In a small helicopter's drive, a one-way clutch runs on a hardened sleeve of 6 mm outside diameter. One M2 x 12 screw with a nut 1.6 mm high and 4 mm across flats crosses the sleeve and the 5 mm shaft inside it through 2.2 mm holes, and carries the torque between them. The part wanted here keeps the clutch from sliding down off the sleeve and gives the screw's head and nut something to seat on. Take the clutch's lower end as datum: the screw's axis is 2.4 mm below it and the sleeve ends 4.8 mm below it. The clutch has a steel cup of 10 mm outside diameter, pressed flush into a plastic gear hub. With the motor stopped, the gear stands still while shaft and sleeve turn at up to 3,000 rpm. The load along the shaft is only the weight of the gears. One goes into each of 5,000 helicopters a year.

Torque goes from sleeve to shaft through the screw, so this ring carries little, and aluminium turned from bar is enough. It is 10 mm across because the screw is 12 mm long: 10 mm of ring and 1.6 mm of nut leave 0.4 mm of thread showing.

The ring is 4.7 mm long and stays within the sleeve. Its 2.2 mm cross hole lies 2.35 mm from the upper face, which leaves 0.05 mm of play under the clutch when all the holes are in line. But the screw has 0.1 mm to spare each way in the ring and again in the sleeve, so the ring can sit up to 0.2 mm too high, and pinch the clutch against the parts above it, or as much too low. It is therefore pushed up against a forked 0.05 mm shim under the clutch while the screw is tightened. The hole is drilled in a jig, since it has to meet those in sleeve and shaft.

A nose 8.6 mm across and 0.3 mm high faces the clutch. When the gear stands and the ring turns, only the nose of the ring can rub, and only on the steel cup; the rest of it stays clear of the plastic hub. The nut turns under that hub too. Its corners reach 2.31 mm from the screw's axis, 0.09 mm short of the hub, and the play and the screw's slack can use up more than that. So the nut is held with a flat toward the gear while the screw is turned, which leaves at least 0.25 mm. The 6.02 mm bore is reamed to slide over the sleeve. The lower edge has a 0.6 mm chamfer. Anodising protects it from damp.

The model, in CadQuery:

```python
"""Lock collar, drawn upside down: its upper face, the nose that faces the clutch, lies on z = 0, and z runs down the shaft."""

import cadquery as cq

CLEAR = 2.2
PLAY = 0.05
GEAR_BOLT_Z = 81.4
CLUTCH = (6, 10, 12)
CLUTCH_Z = 83.8
LOCK_COLLAR_D = 10
COLLAR_H = 4.7


def collar_body(bore, nose, d, lead_in=0.2):
    """A collar on z = 0, with a nose there that bears on the clutch's steel cup only."""
    return (
        cq.Workplane("XZ")
        .polyline([
            (bore / 2, 0),
            (nose / 2, 0),
            (nose / 2, 0.3),
            (d / 2 - 0.2, 0.3),
            (d / 2, 0.5),
            (d / 2, COLLAR_H - 0.6),
            (d / 2 - 0.6, COLLAR_H),
            (bore / 2 + lead_in, COLLAR_H),
            (bore / 2, COLLAR_H - lead_in),
        ])
        .close()
        .revolve(360, (0, 0), (0, 1))
    )


z = CLUTCH_Z - PLAY - GEAR_BOLT_Z
hole = cq.Workplane("XZ", origin=(0, 0, z)).circle(CLEAR / 2).extrude(LOCK_COLLAR_D, both=True)
collar = collar_body(CLUTCH[0] + 0.02, 8.6, LOCK_COLLAR_D).cut(hole)

result = collar
```
